Inside a survey drone, a small computer and an air-data sensor travel on a plate that hangs from a removable avionics cradle. Positions are from the plate's middle, x across and y aft, in mm.

- It hangs from four M3 threaded posts, 5.5 across flats, at x ±49, y ±38.
- On top sits the computer, 90 x 56 and 130 g, centred at y 14. Its M3 threads underneath are at x ±40, y -9 and 37.
- Also on top: the sensor, 28 x 20 and 8 g, centred at y -30, with M3 threads at x ±9.
- All screws enter from below.
- The cradle lifts out between two wing tubes that leave 95 fore and aft.
- Load: three times the weight of the units in a hard landing, about 4 N.
- Dry, but warm: the computer gives off 15 W.
- Make 100 a year.

Four newtons ask for almost no strength, so low weight and correct holes decide this plate. Birch plywood 3 mm thick is stiff enough between posts 98 mm apart, and a laser cuts the outline and all ten holes in one pass. There is nothing to bend or tap.

The plate is 108 x 88 mm. Across, that leaves 5 mm from the posts' centres to the edge. Fore and aft it leaves about 3.5 mm to each wing tube as the cradle is lifted out.

Every hole is 3.4 mm, a clearance for M3, since the threads are in the posts and units. A 68 x 42 mm window under the computer takes out 30 % of the plate's area and opens the warm underside to the air. It stops nearly 7 mm short of the computer's screw holes. Varnish keeps damp out of the wood.

The model, in build123d:

```python
"""Lower cradle plate. Its middle is at x = 0, y = 159, and its underside on z = 0."""

from build123d import *

SIDES = (1, -1)                   # port, starboard
PLY = 3
CLEAR = {2.2: 2.5, 2.9: 3.3, 3: 3.4, 4: 4.5, 5: 5.5}
CRADLE_L = 88
CRADLE_W = (134, 108)
CRADLE_Y = 159
CRADLE_POSTS = (98, 76)
COMPUTER = (90, 56, 26)
AIR_DATA = (28, 20, 12)
UNIT_INSET = 5                    # tapped holes from a unit's edges


def plate(sketch, thick=PLY):
    """A flat piece, standing on z = 0."""
    with BuildPart() as part:
        extrude(sketch, amount=thick, dir=(0, 0, 1))
    return part.part


def grid(size, at=(0, 0)):
    """The four corners of a rectangle."""
    return [(at[0] + i * size[0] / 2, at[1] + j * size[1] / 2) for i in SIDES for j in SIDES]


def unit_holes(size, at=(0, 0)):
    """The tapped holes under a bought box: four, or two under a small one."""
    if min(size[:2]) > 40:
        return grid((size[0] - 2 * UNIT_INSET, size[1] - 2 * UNIT_INSET), at)
    reach = max(size[:2]) / 2 - UNIT_INSET
    return [(at[0] + s * reach * (size[0] > size[1]), at[1] + s * reach * (size[0] <= size[1])) for s in SIDES]


CRADLE_POST_AT = grid(CRADLE_POSTS, (0, CRADLE_Y))
COMPUTER_AT, AIR_DATA_AT = (0, CRADLE_Y + 14), (0, CRADLE_Y - 30)
width = CRADLE_W[1]
holes = [(x, y, CLEAR[3]) for x, y in [*unit_holes(COMPUTER, COMPUTER_AT), *unit_holes(AIR_DATA, AIR_DATA_AT)]]
windows = [(*COMPUTER_AT, 68, 42)]

with BuildSketch() as sketch:
    with Locations((0, CRADLE_Y)):
        RectangleRounded(width, CRADLE_L, 4)
    for x, y, *size in windows:
        with Locations((x, y)):
            RectangleRounded(*size, 6, mode=Mode.SUBTRACT)
    for x, y, diameter in [*holes, *((x, y, CLEAR[3]) for x, y in CRADLE_POST_AT)]:
        with Locations((x, y)):
            Circle(diameter / 2, mode=Mode.SUBTRACT)

result = plate(sketch.sketch)
```
